One nut works both fingers of a small gripper. It runs on a steel M6 x 1 lead screw and must not turn with it.

Datum: the screw's axis is X, the fingers open along Y. Two 4 mm steel pins, parallel to Z, follow the nut in X. As their cranks swing, each pin drifts between 12 and 13 mm from the axis in Y, on either side. The cranks leave 20.6 mm free between them in Z, and their ends come within 7 mm of the axis in Y. The gripper's inner walls are at Z ±13.5, each with a groove 10.1 mm wide and 1.5 mm deep along X to guide the nut. The groove's ends are 21.9 mm apart, have 2.1 mm corners and act as stops.

Travel is 11.9 mm. Thrust is 300 N, 450 N at peak, shared by the pins. Grease at assembly only. Yearly need: 1,500.

Brass C360 runs well on a steel screw and cuts cleanly, so the nut is milled from bar and tapped M6 through its full 10 mm length, giving ten turns of thread.

Each end is an open fork, 4.1 mm wide for the 4 mm pin. The fork starts 9 mm from the axis and runs out at 17, so the pin can drift from 12 to 13 mm without touching the bottom or leaving. The prongs are 2.95 mm thick and 16 mm high, which clears the cranks. At peak each pin pushes 225 N about 4.1 mm from the fork's bottom: 225 × 4.1 × 6 / (16 × 2.95²) = 40 MPa.

A central block, 10 mm wide, 10 mm long and 29.8 mm tall, passes between the cranks' ends with 2 mm to spare on each side, reaches into both wall grooves and stops the nut turning. Its corners have a 2.5 mm radius, larger than the grooves' 2.1, so it lands on flat faces at the stops.

The part in build123d (millimetres):

```python
"""Drive nut."""

import math
from types import SimpleNamespace as Sizes
from build123d import *

PITCH = {2: 0.4, 2.5: 0.45, 3: 0.5, 4: 0.7, 5: 0.8, 6: 1, 8: 1.25}
PALM_Z = 17
PALM_T = 3.5
NUT_X, NUT_Y, NUT_Z, NUT_GUIDE, GUIDE_DEPTH = 5, 17, 8, 5, 1.5  # half sizes of the nut, half width of its central block, and depth of the wall grooves


def broken(points):
    """A profile (r, z) whose corners (r, z, chamfer) are broken."""
    out = []
    for before, p, after in zip([points[-1], *points], points, [*points[1:], points[0]]):
        ends = [[a + (b - a) * p[2] / math.dist(p[:2], q[:2]) for a, b in zip(p[:2], q)] for q in (before, after)] if len(p) > 2 else [p]
        out += map(tuple, ends)
    return out


def section(points, place=Location()):
    """The half section of a round piece, for revolving about the place's Z axis."""
    with BuildSketch(Plane(place * Plane.XZ.location)) as sketch:
        Polygon(*broken(points), align=None)
    return sketch.sketch


def hole(at, along, d, depth, through=True, ream=False, sink=0, bore=None):
    """A drilled hole; sink: a countersink's diameter; bore: a counterbore's (diameter, depth)."""
    return Sizes(at=Vector(at), along=Vector(along), d=d, depth=depth, through=through, ream=ream, sink=sink, bore=bore, tap=0)


def tapped(at, along, d, depth, through=False, pitch=None):
    h = hole(at, along, d, depth, through)
    h.tap = pitch or PITCH[d]
    return h


def drill(holes):
    """Cuts the holes into the piece that is being built."""
    for h in holes:
        r, end = h.d / 2, h.depth
        mouth = [(h.bore[0] / 2, 0), (h.bore[0] / 2, h.bore[1]), (r, h.bore[1])] if h.bore else [(h.sink / 2, -0.2), (h.sink / 2, 0), (r, h.sink / 2 - r)] if h.sink else [(r, -0.2)]
        floor = [(r, end)]
        if h.tap and not h.through:
            r, end = r - h.tap / 2, end + 2 * h.tap
            floor += [(r, h.depth), (r, end)]
        if h.ream and not h.through:
            r, end = r - 0.1, end + 0.6
            floor += [(r, h.depth), (r, end)]
        point = 0 if h.through else r / math.tan(math.radians(59))
        revolve(section([(0, mouth[0][1]), *mouth, *floor, (0, end + point)], Plane(h.at, z_dir=h.along).location), Axis(h.at, h.along), mode=Mode.SUBTRACT)


PALM_IN = PALM_Z - PALM_T


def drive_nut_holes():
    return [tapped((NUT_X, 0, 0), (-1, 0, 0), 6, 2 * NUT_X, True)]


def nut_forks():
    with BuildSketch() as sketch:
        with Locations((0, -NUT_Y), (0, NUT_Y)):
            SlotCenterToCenter(12, 4.1, rotation=90)
    return sketch.sketch


with BuildPart() as part:
    with BuildSketch():
        RectangleRounded(2 * NUT_X, 2 * NUT_Y, 1)
        add(nut_forks(), mode=Mode.SUBTRACT)
    extrude(amount=NUT_Z, both=True)
    with BuildSketch():
        RectangleRounded(2 * NUT_X, 2 * NUT_GUIDE, 2.5)
    extrude(amount=PALM_IN + GUIDE_DEPTH - 0.1, both=True)
    drill(drive_nut_holes())

result = part.part
```
